A pipette's counter shows tens and hundreds on two identical rings, stacked 6 mm apart on one hub. We need 100,000 rings a year. Each shows ten printed digits and is stepped one digit at a time from below; the lower one also steps the upper once a turn.

Heights are from the ring's foot.
- Hub: 8.4 mm, tapering slightly upward. The chamber around the ring has a radius of 9.
- Both pinions turn on one axis, 11.5 mm from the hub's: 8 teeth, module 0.8, profile shift +0.4, tip radius 4.1.
- Incoming pinion: all eight teeth, up to height 1.0. It makes a quarter turn per step.
- Outgoing pinion: four alternate teeth from 3.4 to 4.9, all eight from 4.9 to 7.0. The ring must block it except during its own quarter turn.
- Window: seen from the front, its middle lies 28° round the hub to the left of the pinions' axis.

Only friction loads the ring. Steam at 121 °C.

A quarter turn of an eight-tooth pinion passes two teeth, and one digit is a tenth of a turn, so the ring has 20 teeth. They fill the lowest 1.3 mm, enough for the incoming pinion's 1 mm.

Above them is a smooth drum 17.4 mm across, with 2.95 mm of height for the digits below the rim's 0.25 mm chamfer. Its rim ends at 4.5 mm. The outgoing pinion's four long teeth lie along this rim and cannot turn, while its short teeth pass 0.4 mm above. At one place the rim has a notch 1.5 mm deep with a carry tooth on each side. There the pinion is released and driven through two teeth.

The notch decides where the digits are printed. When the lower ring shows 9, the notch's middle stands 10° right of the window's; above 3 mm the drum's face then ends 0.4 mm right of the window's middle, and a centred 9 that is 1.6 mm wide would lose 0.4 mm of its upper right. So all ten digits are printed to show 0.6 mm left of the window's middle, and are at most 1.6 mm wide. That leaves 0.2 mm between the 9 and the notch.

A 10.4 mm boss rises to 6 mm and carries the next ring 0.2 mm clear of the carry teeth.

The ring sets no volume and carries only friction, so PP is enough. It is moulded with the parting line between the two sets of teeth, and one tool serves both positions.

CAD program (CadQuery, mm):

```python
"""Digit ring."""

from math import acos, cos, degrees, pi, radians, sin, tan
import cadquery as cq

DRAFT = 0.6
MODULE = 0.8
BACKLASH = 0.1
RING_GEAR = (20, 0, 7.1, 8.7)
RING_R = RING_GEAR[3]
RING_H = 6
LAYER = 1.3
HUB_D = 8.4
RIM_BLOCK = 1.1
RIM_GAP = 0.4


def polar(r, angle):
    return r * cos(radians(angle)), r * sin(radians(angle))


def gear(size, z, height, angles):
    """A hub with involute teeth at the given angles."""
    teeth, shift, root, tip = size
    alpha = radians(20)
    base = MODULE * teeth / 2 * cos(alpha)
    half = (pi / 2 + 2 * shift * tan(alpha) - BACKLASH / MODULE) / teeth + tan(alpha) - alpha
    flank = [polar(base / cos(a), degrees(half - tan(a) + a)) for a in (acos(base / (base + (tip + 0.05 - base) * k / 3)) for k in range(4))]
    back = [(x, -y) for x, y in flank[::-1]]
    foot = polar(root - 0.2, degrees(half))
    plane = cq.Workplane("XY", origin=(0, 0, z))
    tooth = (
        plane.moveTo(*foot)
        .lineTo(*flank[0])
        .spline(flank[1:], includeCurrent=True)
        .lineTo(*back[0])
        .spline(back[1:], includeCurrent=True)
        .lineTo(foot[0], -foot[1])
        .close()
        .extrude(height)
    )
    body = plane.circle(root).extrude(height)
    for angle in angles:
        body = body.union(tooth.rotate((0, 0, 0), (0, 0, 1), angle))
    return body.intersect(plane.circle(tip).extrude(height))


def drum(low, top):
    """A ring's face, with the notched blocking rim and the two carry teeth above it."""
    pair, rim = (-180 / RING_GEAR[0], 180 / RING_GEAR[0]), top - 0.2 - LAYER
    notch = rim - RIM_BLOCK - RIM_GAP
    gap = (
        cq.Workplane("XY", origin=(0, 0, notch))
        .polyline([(0, 0), *(polar(RING_R + 1, angle) for angle in pair)])
        .close()
        .extrude(rim - notch)
    )
    return (
        cq.Workplane("XY", origin=(0, 0, low))
        .circle(RING_R)
        .extrude(rim - low)
        .edges(">Z")
        .chamfer(0.25)
        .cut(gap)
        .union(gear(RING_GEAR, notch, rim + LAYER - notch, pair))
        .union(cq.Workplane("XY", origin=(0, 0, rim)).circle((HUB_D + 2) / 2).extrude(top - rim))
    )


teeth = RING_GEAR[0]
bore = cq.Workplane("XY").circle((HUB_D + 0.3) / 2).extrude(RING_H, taper=DRAFT)
# Digits are printed on the drum 36 deg apart, at most 1.6 mm wide; the 9's middle is at -14 deg, clear of the notch
ring = (
    gear(RING_GEAR, 0, LAYER, [360 * (k + 0.5) / teeth for k in range(teeth)])
    .union(drum(LAYER, RING_H))
    .cut(bore)
)

result = ring
```
